Four of these guide a hardened steel dust strip, 97 mm wide and 0.15 mm thick, over a slide's moving carriage at 500 mm/s in a clean room. Each turns on two 684 bearings (4 x 9 x 4 mm) on fixed pins, between aluminium faces 109 mm apart, with its axis 7 mm above covers that it must not touch; the strip is pulled with about 15 N, and has to run 6 mm above the axis of two of them and under the other two. The yearly need is 3,200.

Acetal runs on the strip without scratching it and needs no oil, and its load of under 15 N is trifling. At 12 mm diameter the roller lifts the strip to its height and clears the covers by 1 mm. It then turns at 500 / (π × 12) = 13 turns a second, or 800 rpm.

The length of 106 mm leaves 1.5 mm to the face at each end. It also leaves 98 mm between the two bearing seats, so a centred strip stays off the ends, where the press fit swells the plastic.

Each seat is bored 0.07 mm under the bearing's 9 mm, a press that soft acetal accepts. Behind it a 6.5 mm relief keeps the inner ring and the pin free, while the shoulder backs the outer ring. The rod is bought ground, so the lathe needn't turn its diameter.

The part in CadQuery (millimetres):

```python
"""Roller."""

import math
import cadquery as cq

DRILL_POINT = 140
MOUTH = 0.3  # chamfer of the roller's ends and of the bearing seats' mouths
ROLLER_D = 12
ROLLER_L = 106
SMALL_D = 9
SMALL_W = 4
ROLLER_RELIEF_D = 6.5
ROLLER_RELIEF_L = 6
ROLLER_SEAT_D = SMALL_D - 0.07  # a press fit in acetal; the pin's shoulder keeps the bearing in as well


def turned(corners):
    """A solid of revolution about z, from corners (radius, z)."""
    return cq.Workplane("XZ").polyline(corners).close().revolve(360, (0, 0, 0), (0, 1, 0))


roller = cq.Workplane("XY").cylinder(ROLLER_L, ROLLER_D / 2).faces("<Z or >Z").edges().chamfer(MOUTH)
seat = turned([(0, 0), (ROLLER_SEAT_D / 2 + MOUTH, 0), (ROLLER_SEAT_D / 2, -MOUTH), (ROLLER_SEAT_D / 2, -SMALL_W), (ROLLER_RELIEF_D / 2, -SMALL_W),
               (ROLLER_RELIEF_D / 2, -ROLLER_RELIEF_L), (0, -ROLLER_RELIEF_L - ROLLER_RELIEF_D / 2 / math.tan(math.radians(DRILL_POINT / 2)))])
seat = seat.translate((0, 0, ROLLER_L / 2))
roller = roller.cut(seat).cut(seat.mirror("XY"))

result = roller
```
